Cartons of up to 17 kg, 257 mm high, roll along a powered conveyor and sometimes drift to one side, where two drive belts run. Keep them off the belts.

The conveyor's side is a stainless sheet, 3 mm thick and 720 mm long. Take its outer face as y = 0, its top edge as z = 0 and its middle as x = 0; cartons travel toward +x. The roller tops are at z = -13. The belts lie at y = 48 and y = 73, level with the rollers. Cartons must run along the line y = 104, and may arrive up to 50 mm outside it. Your part rests on the side's top edge and may not pass the conveyor's ends.

The belts slip at about 40 N, which limits the push. Card dust, constant rubbing, wet wiping. 120 a year.

One bent sheet can do both jobs: a flat leg over the belts and an upright wall that the cartons slide along. I use 3 mm stainless 304, laser-cut and bent. Rubbing cartons would wear a coating off, and it welds straight to the stainless side.

The wall's face stands at y = 104, and its top 50 mm above the conveyor's side. Cartons touch it low, where they are stiff. Its straight length is 440 mm. Upstream it turns away by 15° until it lies 50 mm aside, which takes 50 / tan 15° = 187 mm of length. At that angle a carton is steered rather than stopped, as the belts can push with only 40 N.

The flat leg covers both belts along the straight wall and narrows toward the mouth. The whole guide spans x = -352 to 275, within the conveyor. Some belt stays open in the mouth and beyond the downstream end.

The part in FreeCAD (millimetres):

```python
"""Side guide. Keeps the cartons off the belts, and covers those that lie under it; the belts slip at about 40 N. Upstream its wall is bent aside as a lead-in.
Here x = 0 is the middle of the straight wall, which sits 55 mm downstream of the middle of the conveyor's side; y and z start at the side's outer face and top edge."""

import math
import FreeCAD as App
import Part
from FreeCAD import Vector

LEAD_IN = 15
SIDE_T = 3
GUIDE_L = 440
GUIDE_IN = 104
GUIDE_H = 50
GUIDE_MOUTH = 50


def polar(centre, radius, angle):
    """The point at a radius and an angle in degrees around centre, in XY."""
    a = math.radians(angle)
    return centre + Vector(radius * math.cos(a), radius * math.sin(a), 0)


fold, start, run = GUIDE_IN - 2 * SIDE_T, -GUIDE_L / 2, GUIDE_MOUTH / math.tan(math.radians(LEAD_IN))

# Flat sheet, with its two upstream corners rounded
corners = [
    Vector(start - run, 0, 0),
    Vector(GUIDE_L / 2, 0, 0),
    Vector(GUIDE_L / 2, fold, 0),
    Vector(start, fold, 0),
    Vector(start - run, fold - GUIDE_MOUTH, 0),
]
sheet = Part.Face(Part.makePolygon(corners + corners[:1])).extrude(Vector(0, 0, SIDE_T))
upstream = [e for e in sheet.Edges
            if e.BoundBox.ZLength > SIDE_T / 2 and e.CenterOfMass.x < start - run + 1]
sheet = sheet.makeFillet(3, upstream)

# Square flange: the bend and the straight wall
outer = 2 * SIDE_T
c = math.sqrt(0.5)
p1 = Vector(start, fold, 0)
p2 = Vector(start, fold + outer, outer)
p3 = Vector(start, fold + outer, GUIDE_H)
p4 = Vector(start, fold + SIDE_T, GUIDE_H)
p5 = Vector(start, fold + SIDE_T, outer)
p6 = Vector(start, fold, SIDE_T)
profile = Part.Wire([
    Part.Arc(p1, Vector(start, fold + outer * c, outer - outer * c), p2).toShape(),
    Part.LineSegment(p2, p3).toShape(),
    Part.LineSegment(p3, p4).toShape(),
    Part.LineSegment(p4, p5).toShape(),
    Part.Arc(p5, Vector(start, fold + SIDE_T * c, outer - SIDE_T * c), p6).toShape(),
    Part.LineSegment(p6, p1).toShape(),
])
flange = Part.Face(profile).extrude(Vector(GUIDE_L, 0, 0))

# Lead-in: the wall bent aside, clear of the sheet
centre = Vector(start, fold, 3 * SIDE_T)
aside = Vector(-run, -GUIDE_MOUTH, 0)
q1 = polar(centre, outer, 90)
q2 = polar(centre, outer, 90 + LEAD_IN)
q3 = q2 + aside
q5 = polar(centre, SIDE_T, 90 + LEAD_IN)
q4 = q5 + aside
q6 = polar(centre, SIDE_T, 90)
profile = Part.Wire([
    Part.Arc(q1, polar(centre, outer, 90 + LEAD_IN / 2), q2).toShape(),
    Part.LineSegment(q2, q3).toShape(),
    Part.LineSegment(q3, q4).toShape(),
    Part.LineSegment(q4, q5).toShape(),
    Part.Arc(q5, polar(centre, SIDE_T, 90 + LEAD_IN / 2), q6).toShape(),
    Part.LineSegment(q6, q1).toShape(),
])
lead_in = Part.Face(profile).extrude(Vector(0, 0, GUIDE_H - 3 * SIDE_T))

result = sheet.multiFuse([flange, lead_in]).removeSplitter()
Part.show(result)
```
